Design the pinion on the motor shaft of a small servo. Heights are from the motor's front face. The shaft is 1.0 mm across with a knurled end, and stops at 2.6 mm. The motor's boss reaches 1.0 mm. A fixed bridge leaves a round room 3.7 mm across, with its roof at 2.8 mm.

The mating nylon wheel has 35 teeth of module 0.3, a 25 degree pressure angle and a profile shift of -0.3. Its axis is 6.45 mm away, and its teeth lie between 1.15 and 1.9 mm. The reduction must be close to 4.4:1. The motor gives 2.2 mN m at stall and 10,000 rpm free, in both directions. The teeth are greased once, for life. We use 100,000 a year.

A centre distance of 6.45 mm at module 0.3 means 43 teeth in all, so this gear has eight, and the ratio is 4.375:1. With so few teeth a hob undercuts the roots unless the profile shift is at least 1 - 8 x sin² 25° / 2 = 0.29. The shift is 0.3, which also matches the wheel.

Brass rod turns, drills and hobs quickly, and wears well against nylon at this speed. The tip diameter is 3.15 mm, inside the 3.7 mm room. The root diameter of 1.81 mm leaves 0.41 mm of metal round the bore.

The bore is 0.99 mm, a press fit on the knurl, with a small lead-in at one end. The length of 1.5 mm runs from 0.1 mm above the boss to the shaft's tip: the wheel needs only half of it, and the rest is grip.

The model, in FreeCAD:

```python
"""Pinion. Brass motor pinion. Its lower end, with the lead-in, is at z = 0, which is 1.1 mm above the motor's front face."""

from math import acos, cos, pi, radians, sin, tan

import FreeCAD as App
import Part
from FreeCAD import Vector

MODULE, COUNT = 0.3, 8
PRESSURE_ANGLE, SHIFT, PINION_ADDENDUM = 25, 0.3, 0.95  # the last two in modules
ROOT_ROUND = 0.4  # height in modules over which each gap ends in one full round, tangent to both flanks
Z_PINION = (20.5, 22)  # its ends, from the base of the servo's case; only their distance, the length, is used here
PINION_BORE = 0.99


def teeth():
    """Involute outline of the pinion, with a tooth toward +x."""
    m, count, alpha = MODULE, COUNT, radians(PRESSURE_ANGLE)
    base, root = m * count / 2 * cos(alpha), m * (count / 2 - 1.25 + SHIFT)
    tip = m * (count / 2 + PINION_ADDENDUM + SHIFT)
    thickness = pi / 2 + 2 * SHIFT * tan(alpha)
    foot = root + ROOT_ROUND * m  # below the base circle, so each flank ends in a radial line

    def polar(r, angle):
        return Vector(r * cos(angle), r * sin(angle), 0)

    def half_angle(r):
        pressure = acos(min(base / r, 1))
        return thickness / count + tan(alpha) - alpha - tan(pressure) + pressure

    def point(r, tooth, side):
        return polar(r, 2 * pi * tooth / count + side * half_angle(r))

    half_gap = pi / count - half_angle(foot)
    bottom = foot * (1 - sin(half_gap)) / cos(half_gap)  # radius at the deepest point of the full round

    middle = (base + tip) / 2
    edges = []
    for k in range(count):
        edges += [
            Part.LineSegment(point(foot, k, -1), point(base, k, -1)),
            Part.Arc(point(base, k, -1), point(middle, k, -1), point(tip, k, -1)),
            Part.Arc(point(tip, k, -1), point(tip, k, 0), point(tip, k, 1)),
            Part.Arc(point(tip, k, 1), point(middle, k, 1), point(base, k, 1)),
            Part.LineSegment(point(base, k, 1), point(foot, k, 1)),
            Part.Arc(point(foot, k, 1), polar(bottom, 2 * pi * (k + 0.5) / count), point(foot, k + 1, -1)),
        ]
    return Part.Face(Part.Wire([e.toShape() for e in edges]))


def socket(d, z0, z1, lead):
    """A straight hole from its mouth at z0 up to z1, with a lead-in."""
    mouth = Part.makeCone(d / 2 + lead * 0.6, d / 2, lead, Vector(0, 0, z0))
    hole = Part.makeCylinder(d / 2, z1 - z0 - lead, Vector(0, 0, z0 + lead))
    return mouth.fuse(hole)


length = Z_PINION[1] - Z_PINION[0]
pinion = teeth().extrude(Vector(0, 0, length))
pinion = pinion.cut(socket(PINION_BORE, 0, length, 0.15))

result = pinion
Part.show(result)
```
